- Carries the plate door of a dark, 65 °C chamber and gives it a light-tight seat.
- Datum: x from the mouth's left edge, y from the hood's front face (forward is negative), z from the deck.
- Hood mouth: x 0 to 152, z 29 to 71. A 2 mm foam ring round it is squeezed to 1.4 mm.
- Deck: M3 screws come up at x -11 and 163, y -5.
- The fascia's edge ends at y -13.
- Door: 3 mm thick, front face y -12, x -5 to 157, z 14 up to an arc of radius 690, highest at x 162.5, z 107. Its lugs turn on a 3 mm rod at y -5, z 19. It opens 86° outwards and rests on the frame.
- The return spring's leg reaches from the rod to the hood, down to z 4.
- Reed switch, 4 x 20 mm, near the door's magnet at x 135, z 100.
- Ethanol wiping; 400 yearly.

Light must not pass a closed door, so the seat is one flat land milled in a single aluminium 6061-T6 block, then painted. The block is 10.6 mm thick: 12 mm from door face to hood, less 1.4 mm of squeezed foam.

The door sinks 3 mm into a pocket with 0.5 mm at its sides. It laps the land by 5 mm beside the mouth and 4.5 mm below it.

A bare land would not be light-tight: door and land would meet hard on hard, about a fixed hinge. Two coats of paint of 0.05 mm could hold the door off at the land's lower edge, 5.5 mm above the axis, and so open a gap of 0.8 mm at the mouth's top, 52 mm above it. So the land lies 3.6 mm deep, 0.6 mm behind the door, and a ring of soft black flocked tape, 0.6 mm thick and 4.5 mm wide, lines it round the mouth. Both coats then only squeeze the pile by 0.1 mm. Polyamide pile on acrylic glue bears the 65 °C and a wipe with ethanol.

Under the land a slot runs right through for lugs, rod and the spring's leg. The border in front of it is only 1.2 mm thick. The door's lower edge swings 8.6 mm from the axis; a 3 mm border would reach within 7.6 mm and be struck. With a square edge the thin one would stay 8.7 mm away, but paint on both and the rod's play would use up that 0.1 mm, and the door could still scrape. So the border's upper rear edge has a 0.5 mm chamfer, which keeps it 9.05 mm away and leaves 0.45 mm for them. Round reliefs in the pocket's lower corners let the open door lie down square.

A 3.1 mm bore across the frame takes the rod, and an M3 set screw holds it. The reed switch drops into a 4.1 mm bore from above.

CAD program (build123d, mm):

```python
"""Door frame. The program's origin lies at x 135, y 18, z -124 of the brief's datum; the axes point the same way."""

import math
from build123d import *

X, Y, Z = Vector(1, 0, 0), Vector(0, 1, 0), Vector(0, 0, 1)
SIDES = (-1, 1)
CUT = Mode.SUBTRACT
STANDING = (Align.CENTER, Align.CENTER, Align.MIN)
STEP_X = 27.5
ARCH_Z = 235
ARCH_R = 690
DOOR_X = (-140, 22)
DOOR_Y = -30
DOOR_T = 3
DOOR_AXIS = (-23, 143)
FRAME_X = (-152, 40)
FRAME_BACK = -19.4
SILL_Z = 136.5
SILL_T = 1.2
LAND_Z = 148.5
TAPE_T = 0.6  # soft flocked tape on the land round the mouth, not drawn
REED = (4, 20)
DECK_TOP = 124
MOUTH_X, MOUTH_Z = (-135, 17), (153, 195)


def seat(at, out=Z, x=None):
    return Location(Plane(origin=at, x_dir=x, z_dir=out))


def level(spots, z):
    return [(x, y, z) for x, y in spots]


REED_AT = seat((0, FRAME_BACK - 3.8, ARCH_Z + 5), -Z)
FRAME_FEET = [(x, DOOR_AXIS[0]) for x in (FRAME_X[0] + 6, FRAME_X[1] - 12)]


def box(x0, x1, y0, y1, z0, z1, r=0, mode=Mode.ADD):
    """A block between those planes, its upright corners rounded by r."""
    with BuildSketch(Plane.XY.offset(z0)) as outline:
        with Locations(((x0 + x1) / 2, (y0 + y1) / 2)):
            RectangleRounded(abs(x1 - x0), abs(y1 - y0), r) if r else Rectangle(abs(x1 - x0), abs(y1 - y0))
    extrude(outline.sketch, z1 - z0, dir=Z, mode=mode)


def rods(points, d, length, way=Z, mode=Mode.ADD):
    with Locations(*[seat(p, way) for p in points]):
        Cylinder(d / 2, length, align=STANDING, mode=mode)


def holes(points, d, depth, way=-Z):
    rods(points, d, depth, way, CUT)


def prism(plane, corners, start, end, mode=Mode.ADD):
    with BuildSketch(plane.offset(start)) as outline:
        Polygon(*corners, align=None)
    extrude(outline.sketch, end - start, dir=plane.z_dir, mode=mode)


def panel(x0, x1, z0, z1, grow=0, r=0):
    """An upright outline, as (x, z)."""
    with BuildSketch() as outline:
        with Locations(((x0 + x1) / 2, (z0 + z1) / 2)):
            Rectangle(x1 - x0 + 2 * grow, z1 - z0 + 2 * grow)
        if r:
            fillet(outline.vertices(), r + grow)
    return outline.face()


def arched(x0, x1, z0, crown, grow=0, r=0):
    """The outline of the plate door and its opening: the arch is highest at x = STEP_X."""
    top = lambda x: (x, crown - ARCH_R + math.sqrt((ARCH_R + grow) ** 2 - (x - STEP_X) ** 2))
    with BuildSketch() as outline:
        with BuildLine():
            arc = ThreePointArc(top(x0 - grow), top((x0 + x1) / 2), top(x1 + grow))
            Polyline(arc @ 1, (x1 + grow, z0 - grow), (x0 - grow, z0 - grow), arc @ 0)
        make_face()
        if r:
            fillet(outline.vertices(), r + grow)
    return outline.face()


front, deep = Plane.XZ.offset(-DOOR_Y), FRAME_BACK - DOOR_Y
with BuildPart() as frame:
    box(*FRAME_X, DOOR_Y, FRAME_BACK, DECK_TOP, REED_AT.position.Z)
    extrude(front * arched(*DOOR_X, SILL_Z + 0.5, ARCH_Z - 4, 0.5, 3), DOOR_T + TAPE_T, dir=Y, mode=CUT)
    extrude(front * panel(*MOUTH_X, *MOUTH_Z, r=3.5), deep, dir=Y, mode=CUT)
    extrude(front * panel(*DOOR_X, SILL_Z + 0.5, LAND_Z - 0.5, 0.5, 3), deep, dir=Y, mode=CUT)
    extrude(front.offset(-SILL_T) * panel(*DOOR_X, DECK_TOP + 3.5, LAND_Z - 0.5, 0.5, 3), deep, dir=Y, mode=CUT)
    holes([(x - s * 1.5, DOOR_Y, SILL_Z + 2) for s, x in zip(SIDES, DOOR_X)], 6, DOOR_T, Y)  # the open door lies in these corners
    rear = DOOR_Y + SILL_T  # the border's rear edge gets a 0.5 chamfer, since the door's lower edge swings close by
    prism(Plane.YZ, [(rear + 0.5, SILL_Z - 1), (rear + 0.5, SILL_Z + 0.5), (rear - 1, SILL_Z + 0.5)], DOOR_X[0] + 1.5, DOOR_X[1] - 1.5, CUT)
    holes([(FRAME_X[0], *DOOR_AXIS)], 3.1, FRAME_X[1] - FRAME_X[0], X)
    holes(level(FRAME_FEET, DECK_TOP), 3, 9, Z)
    holes([(FRAME_X[1] - 6, DOOR_Y, DOOR_AXIS[1])], 3, DOOR_AXIS[0] - DOOR_Y, Y)
    holes([REED_AT.position], REED[0] + 0.1, REED[1] + 1)

result = frame.part
```
